A 156 kg indoor transformer stands on two feet, one along each side, and one design must serve both; its datums are the floor, its outer face and the middle of its length. The floor pan lies 83 mm up, and on it a bridge carrying the core is held by two M8 bolts 39.5 mm in and 179 mm either way; each presses 280 N through a seat 37 mm long, doubled by a jolt on the truck, along a line 47.5 mm in, and an M6 earth strap bolt comes down 47.5 mm in and 108 mm from the middle. The side wall takes three M6 screws 58 mm up, at the middle and 200 mm either way, the walls and pan lips at front and rear leave 506.3 mm of length and stop 59 mm above the floor, and 1/2 in or M12 anchors are tightened beneath them; we need 2,000 a year.

The foot has to lift the pan 83 mm, carry a load well inside its outer face and leave the anchors within reach. A channel open inwards does this: laser cut from 3 mm S235, bent and powder coated.

The top flange is 60 mm wide, so it runs 12.5 mm past the centre of the earth bolt. In a jolt each seat puts 560 N x 46 mm = 26 Nm into the flange beside the web. Spread over about 110 mm of flange, 3 mm steel has 165 mm³ and sees about 156 MPa. Steel of 2 mm would see about 350 MPa and yield.

The sole is 42 mm wide, with two 14 mm anchor holes 33 mm from the ends, where a spanner enters through the open channel. Three 8.7 mm holes in the web take M6 clinch nuts, because a loose nut under the pan would be hard to reach once the wall is on. All holes are symmetrical about the middle, so one part fits either side.

The part in CadQuery (millimetres):

```python
"""Foot, drawn in its place on the right: X = 0 is the middle of the transformer and the outer face lies at X = 287.5.
Y = 0 is the middle of the foot's length and Z = 0 the floor."""

import cadquery as cq

BOTH = (-1, 1)
M6_CLEAR = 6.6
M8_CLEAR = 9
SHEET, PLATE = 1.5, 3  # both are bent to an inside radius of one thickness
WIDTH = 578
SIDE_SCREWS = [(-200, 58), (0, 58), (200, 58)]  # y, z
CLINCH_HOLE = 8.7
FOOT_L, FOOT_H, FOOT_SOLE, FOOT_TOP = 506, 83, 42, 60
ANCHOR_D, ANCHOR_X, ANCHOR_Y = 14, 265, 220  # for 1/2 in or M12 floor anchors
BRIDGE_X = 248
BASE_BOLT_Y = 179
STRAP_FOOT = (-240, -108)
WALL_X = WIDTH / 2 - SHEET

foot = (
    cq.Workplane("XZ")
    .polyline([
        (WALL_X - FOOT_SOLE, 0),
        (WALL_X, 0),
        (WALL_X, FOOT_H),
        (WALL_X - FOOT_TOP, FOOT_H),
        (WALL_X - FOOT_TOP, FOOT_H - PLATE),
        (WALL_X - PLATE, FOOT_H - PLATE),
        (WALL_X - PLATE, PLATE),
        (WALL_X - FOOT_SOLE, PLATE),
    ])
    .close()
    .extrude(FOOT_L / 2, both=True)
)
foot = foot.edges("|Y").edges(">>X[-2]").fillet(PLATE)
foot = foot.edges("|Y").edges(">X").fillet(2 * PLATE)

anchor_holes = (
    cq.Workplane("XY")
    .pushPoints([(ANCHOR_X, s * ANCHOR_Y) for s in BOTH])
    .circle(ANCHOR_D / 2)
    .extrude(PLATE)
)
top = cq.Workplane("XY", origin=(0, 0, FOOT_H - PLATE))
bridge_holes = (
    top.pushPoints([(BRIDGE_X, s * BASE_BOLT_Y) for s in BOTH])
    .circle(M8_CLEAR / 2)
    .extrude(PLATE)
)
strap_holes = (
    top.pushPoints([(-STRAP_FOOT[0], s * STRAP_FOOT[1]) for s in BOTH])
    .circle(M6_CLEAR / 2)
    .extrude(PLATE)
)
nut_holes = (
    cq.Workplane("YZ", origin=(WALL_X - PLATE, 0, 0))
    .pushPoints(SIDE_SCREWS)
    .circle(CLINCH_HOLE / 2)
    .extrude(PLATE)
)

result = foot.cut(anchor_holes).cut(bridge_holes).cut(strap_holes).cut(nut_holes)
```
